- Job: ends the steering travel of a floor scrubber's front wheel at 90° to each side.
- Datum: the vertical steering axis and the underside of the 8 mm steel steering plate, part of a welded frame.
- The steered flange turns 75 to 85 mm below the plate. Its radius is 76 mm, with a lobe of 88 mm radius at the front. Both end faces of the lobe lie in one plane, 25 mm ahead of the axis when the wheel points straight ahead.
- The stop stands behind the axis.
- A chain disc turns right under the flange. Its chain reaches up to 82.5 mm below the plate, outside a radius of 91.6 mm.
- A 14 mm hole for a cable goes through the steering plate, centred 68 mm behind the axis.
- Load: 170 Nm about the axis, either way: motor peak and driver together.
- Wet floor spray. 300 a year.

The lobe's end faces must arrive after exactly 90°. Since they lie 25 mm off the axis, a stop 50 mm wide, centred behind the axis, meets them with its two side edges.

A flat piece of 8 mm S235 does this. It is laser-cut, welded under the plate and coated with the frame. The weld leaves out the middle 20 mm of the front face, where the edge of the cable hole is only 3 mm away. It stands 78 to 86 mm from the axis: 2 mm clear of the round flange and inside the chain. It hangs 82 mm down, so it overlaps the lobe by 7 mm and stays 3 mm above the chain disc.

170 Nm at about 81 mm is 2.1 kN. The plate takes it edgewise: 2,100 x 78.5 / 3,333 = 49 MPa at the weld. Turned flat to the load it would see over six times that. The contact patch of about 45 mm² carries 47 MPa.

CAD program (FreeCAD, mm):

```python
"""Steering stop.

Origin: on the floor under the middle of the rear axle; the nose points to -y, and z is up.
The steering axis stands at y = -900, and the steering plate's underside lies at z = 365.
"""

import FreeCAD as App
import Part
from FreeCAD import Vector

STEER_Y = -900
RAIL = (50, 40, 3, 5)
RAIL_Z = 345
RAIL_TOP = RAIL_Z + RAIL[1] / 2
PLATE_T = 8
DISC_Z = 274
DISC_T = 6
FLANGE_R = 76
STOP_HALF = 25

bottom = DISC_Z + DISC_T + 3

result = Part.makeBox(
    2 * STOP_HALF,
    PLATE_T,
    RAIL_TOP - bottom,
    Vector(-STOP_HALF, STEER_Y + FLANGE_R + 2, bottom),
)
Part.show(result)
```
